Each drive wheel of a tracked robot sits between two ball bearings, one on each of two thin plates. This part holds one bearing to its plate, and the same part must serve both plates.

- Plate: 5 or 3 mm thick, with a 21 mm bore on the shaft's axis. Three M3 screws come through it from the far side, on a 14.5 mm radius at 180 and ±60 degrees.
- Bearing: 608, 8 x 22 x 7 mm. Its outer face lies 9 mm from the plate's face. Only the outer ring may touch this part.
- Shaft: 8 mm, passing through the inner plate.
- The wheel's web turns 12 mm from the plate's face, inside a rim of 84 mm bore.
- Radial load: up to 100 N. Speed: about 60 rpm.
- Dry rooms with some dust.
- 1,200 a year.

A 7 mm bearing can't sit in a 3 mm plate, so the housing adds the depth. What matters is that bearing seat and locating spigot share one axis, so both are turned in one chucking from aluminium 6061-T6. The screw holes follow in a jig, then blue anodising.

The spigot is 20.97 mm in diameter and 3 mm long, so it fits the thinner plate as well. The flange is 36 mm across and 9 mm high. Its seat is 21.99 mm wide and 7 mm deep, a light press for the bearing, which ends flush with the face and 3 mm from the wheel's web.

Behind the bearing the bore narrows to 18 mm. That shoulder touches the outer ring only and clears the shaft.

The three M3 threads leave 2 mm of metal both to the bearing seat and to the rim, which is what sets the 36 mm. Chamfers of 0.5 mm lead in bearing and spigot.

CAD program (CadQuery, mm):

```python
"""Bearing housing."""

import math
import cadquery as cq

EDGE = 0.5
BEARING_D = 22
BEARING_W = 7
SEAT_D = BEARING_D - 0.01  # M6 in aluminium
SHOULDER_BORE = 18
HOUSING_D, HOUSING_H, SPIGOT_D, SPIGOT_H, SPIGOT_PLAY = 36, 9, 21, 3, 0.03
HOUSING_SCREWS = [(14.5 * math.cos(math.radians(a)), 14.5 * math.sin(math.radians(a))) for a in (180, 60, -60)]


def turned(profile):
    """Round piece from the (diameter, z) corners of its half section, revolved about z."""
    return cq.Workplane("XZ").polyline([(d / 2, z) for d, z in profile]).close().revolve(360, (0, 0, 0), (0, 1, 0))


spigot, seat = SPIGOT_D - SPIGOT_PLAY, HOUSING_H - BEARING_W
housing = (
    turned([(SHOULDER_BORE, -SPIGOT_H), (spigot, -SPIGOT_H), (spigot, 0), (HOUSING_D, 0), (HOUSING_D, HOUSING_H),
            (SEAT_D, HOUSING_H), (SEAT_D, seat), (SHOULDER_BORE, seat)])
    .faces(">Z").edges().chamfer(EDGE)
    .faces("<Z").edges(cq.selectors.RadiusNthSelector(-1)).chamfer(EDGE)
    .faces(">Z").workplane(origin=(0, 0, 0))
    .pushPoints(HOUSING_SCREWS)
    .hole(3)
)

result = housing
```
